A battery unit plugs on to an extension beneath it. This piece holds the unit's seven contacts over an opening in the cast floor. Datum: the opening's centre, x along it; sizes in mm.

- Opening 54 × 22, corner radius 5; the recess round it inside reaches ±42.5 in x, flat to ±37.5, and from −19 to 23 in y. A flat gasket lies between.
- M3 screws come from below at (±34, ±13).
- Power contacts at x −19, −5 and 19, y 0: 7.4 across and 17.3 long under an 11 collar, knurled to 8.06 over the top 5.
- Signal contacts at x 5 and 9, y ±2.5: 2.2 across and 14 long under a 3.2 collar, knurled to 2.56 over the top 4.5.
- They go in from above. Pins of 6 and 1.5 come from below on a floating plug, up to 0.7 off centre, and must be drawn into line.
- 60 A, 40 V; flame class V-0.
- 50,000 a year.

I shape it as a cup that opens downward, 17 mm deep under a 2.5 mm roof. The 19.5 mm total lets the 17.3 mm power contacts hang from the roof and end behind a 2 mm lip, so the plastic meets the pin first.

Each power contact has its own round tower, 10.6 mm across at the mouth. The signal contacts share one block that ends 4 mm further in. Funnels open to 8.6 mm for the 6 mm pins and 3.2 mm for the 1.5 mm pins. They catch errors of 1.3 and 0.85 mm, more than the 0.7 asked.

The contacts' bores taper by 0.5° a side, which releases the mould's pins and tightens on the knurls. A 78 × 36 mm flange, 3 mm thick, covers the gasket. Four bosses with 4 mm holes take heat-set M3 inserts.

Glass-filled PBT keeps its size in damp and heat and comes in V-0.

The part in CadQuery (millimetres):

```python
"""Stacking insulator. A cup that opens downward, with a shrouding tower for each power contact and one block for the signal contacts."""

import math
import cadquery as cq

MOULD_R = 0.5
STACK_MOUTH = (54, 22)
STACK_FLANGE = (78, 36)
STACK_DEEP = 17
STACK_WALL = 2.5
STACK_R, STACK_FLANGE_T, INSERT_BOSS, INSERT_D, INSERT_L = 5, 3, (8, 10), 4, 8
STACK_HOLES = [(x, y) for x in (-34, 34) for y in (-13, 13)]
POWER_CONTACTS = [(-19, 0), (-5, 0), (19, 0)]  # minus, earth, plus
SIGNAL_X, SIGNAL_BLOCK, SIGNAL_BACK, SIGNAL_SEAT = 7, (9, 10, 2), 4, 2.55
SIGNAL_CONTACTS = [(SIGNAL_X + x, y) for x in (-2, 2) for y in (-2.5, 2.5)]
TOWER_D, TOWER_MOUTH, TOWER_LIP, POWER_SEAT = 10.6, 6.4, 2, 8.05
TOWER_LEAD, SIGNAL_LEAD = 1.1, 0.5  # funnels, which draw the extension's floating plug into line
SIGNAL_SOCKET = [(1.1, -14), (1.1, -5), (1.28, -4.5), (1.28, 0), (1.6, 0)]


def tan(degrees):
    return math.tan(math.radians(degrees))


def prism(w, h, r, start, end, draft, x=0):
    """Extrudes a rounded rectangle from start to end; a positive draft narrows it on the way."""
    face = cq.Sketch().rect(w, h).vertices().fillet(r)
    return cq.Workplane("XY", origin=(x, 0, start)).placeSketch(face).extrude(end - start, taper=draft)


def cone(z, d, height, draft):
    """A round peg, d across at z, that widens by draft over its height; a negative height goes down."""
    length = abs(height)
    way = cq.Vector(0, 0, math.copysign(1, height))
    return cq.Workplane(obj=cq.Solid.makeCone(d / 2, d / 2 + length * tan(draft), length, cq.Vector(0, 0, z), way))


def pattern(shape, places):
    return cq.Workplane("XY").pushPoints(places).eachpoint(lambda loc: shape.val().moved(loc))


top, (boss_d, boss_high) = STACK_DEEP + STACK_WALL, INSERT_BOSS
mouth_w, mouth_h = STACK_MOUTH

# Cup, flange and insert bosses
cup = (
    prism(*STACK_FLANGE, STACK_R, 0, STACK_FLANGE_T, 1)
    .union(prism(mouth_w + 2 * STACK_WALL, mouth_h + 2 * STACK_WALL, STACK_R + STACK_WALL, 0, top, 1))
    .union(pattern(cone(boss_high, boss_d, 1 - boss_high, 1), STACK_HOLES))
    .cut(prism(mouth_w, mouth_h, STACK_R, 0, STACK_DEEP, 1))
)

# Towers and signal block
cup = cup.union(pattern(cone(0, TOWER_D, STACK_DEEP, 0.7), POWER_CONTACTS)).union(
    prism(*SIGNAL_BLOCK, SIGNAL_BACK, STACK_DEEP, -0.7, SIGNAL_X)
)

# The sharp hollow edges: on top of the flange, and around the cup's ceiling
on_flange = cq.selectors.BoxSelector((-35, -14, STACK_FLANGE_T - 0.1), (35, 14, STACK_FLANGE_T + 0.1))
on_ceiling = cq.selectors.BoxSelector((-35, -14, STACK_DEEP - 0.1), (35, 14, STACK_DEEP + 0.1))
cup = cup.edges(on_flange + on_ceiling).fillet(MOULD_R)

# Power contacts
seat = cone(top, POWER_SEAT, TOWER_LIP - top, -0.5).faces("<Z").edges().fillet(0.4)
cup = (
    cup.cut(pattern(seat, POWER_CONTACTS))
    .cut(cq.Workplane("XY").pushPoints(POWER_CONTACTS).circle(TOWER_MOUTH / 2).extrude(top))
    .cut(pattern(cone(0, TOWER_MOUTH + 2 * TOWER_LEAD, TOWER_LIP, -45), POWER_CONTACTS))
)

# Signal contacts
cup = cup.cut(pattern(cone(top, SIGNAL_SEAT, SIGNAL_BACK - top, -0.5), SIGNAL_CONTACTS)).cut(
    pattern(cone(SIGNAL_BACK, 2 * (SIGNAL_SOCKET[0][0] + SIGNAL_LEAD), 1.2, -30), SIGNAL_CONTACTS)
)

# Blind holes for the inserts, with rounded tips
pin = cq.Workplane("XY").circle(INSERT_D / 2).extrude(INSERT_L).faces(">Z").edges().fillet(MOULD_R)
cup = cup.cut(pattern(pin, STACK_HOLES))

result = cup
```
